- Closes the socket room in the underside of an outdoor antenna base, so that rain and insects stay out. It is removed only to change cables.
- It lies in a recess 116.6 mm square with 10.3 mm corners, 3.5 mm deep. The base then bolts flat onto a plate, so nothing may stand proud.
- Four M3 threads, 7.5 mm deep, at ±51 mm from the centre both ways.
- A foam gasket, 1.5 mm thick, runs round the room, which is 104 mm square with 24 mm corners. It lies in a bed 4 mm wide, sunk 1 mm into the recess's floor. It should be squeezed to 1 mm when the lid seats on metal.
- Load: the gasket's push only.
- Needed: 100 a year.

This is a flat cover with a gasket under it, so a laser-cut sheet does the job. 5052 resists weather.

- 116 mm square with 10 mm corners leaves 0.3 mm all round in the recess, enough for the anodising and for lifting it out.
- At 3 mm thick it stays 0.5 mm inside the base's underside, so it never keeps the base from seating.
- The lid rests on metal round its edge. That fixes the gasket at 1 mm however hard the screws are turned.
- The four M3 holes are countersunk because a raised head would touch the plate below. The countersink is 1.7 mm deep and leaves 1.3 mm of straight hole under the head.

The model, in build123d:

```python
"""Base lid."""

from collections import namedtuple
from build123d import *

CLEAR = {3: 3.4, 4: 4.5, 5: 5.5, 6: 6.6, 8: 9, 10: 11}
SINK_RATIO = 2.24  # ISO 10642 head over thread
Tap = namedtuple("Tap", "m depth blind", defaults=[True])
LID_SIZE = 116
LID_R = 10
LID_T = 3
LID_SCREW = 51
LID_TAP = Tap(3, 7.5)


def square_of(pitch):
    return [(s * pitch / 2, t * pitch / 2) for s, t in ((1, 1), (-1, 1), (-1, -1), (1, -1))]


def under(points, z):
    """Places on a face that looks down."""
    return [Pos(x, y, z) * Rot(180, 0, 0) for x, y in points]


class SteppedHole(BasePartObject):
    """A hole from its (diameter, depth) corners, sunk into the face at each place."""

    def __init__(self, *corners):
        points = [(0, 0, 0), *[(d / 2, 0, -depth) for d, depth in corners]] + [(0, 0, -corners[-1][1])] * (corners[-1][0] > 0)
        super().__init__(Solid.revolve(Face(Wire.make_polygon(points)), 360, Axis.Z), mode=Mode.SUBTRACT)


def countersunk_hole(m, depth):
    SteppedHole((SINK_RATIO * m, 0), (CLEAR[m], (SINK_RATIO * m - CLEAR[m]) / 2), (CLEAR[m], depth))


def rounded_box(x, y, width, height, radius):
    with BuildSketch() as outline:
        with Locations((x, y)):
            RectangleRounded(width, height, radius)
    return outline.sketch


def lid_outline(gap=0):
    return rounded_box(0, 0, LID_SIZE + 2 * gap, LID_SIZE + 2 * gap, LID_R + gap)


LID_SCREWS = square_of(2 * LID_SCREW)

with BuildPart() as lid:
    extrude(lid_outline(), amount=LID_T)
    with Locations(*under(LID_SCREWS, 0)):
        countersunk_hole(LID_TAP.m, LID_T)

result = lid.part
```
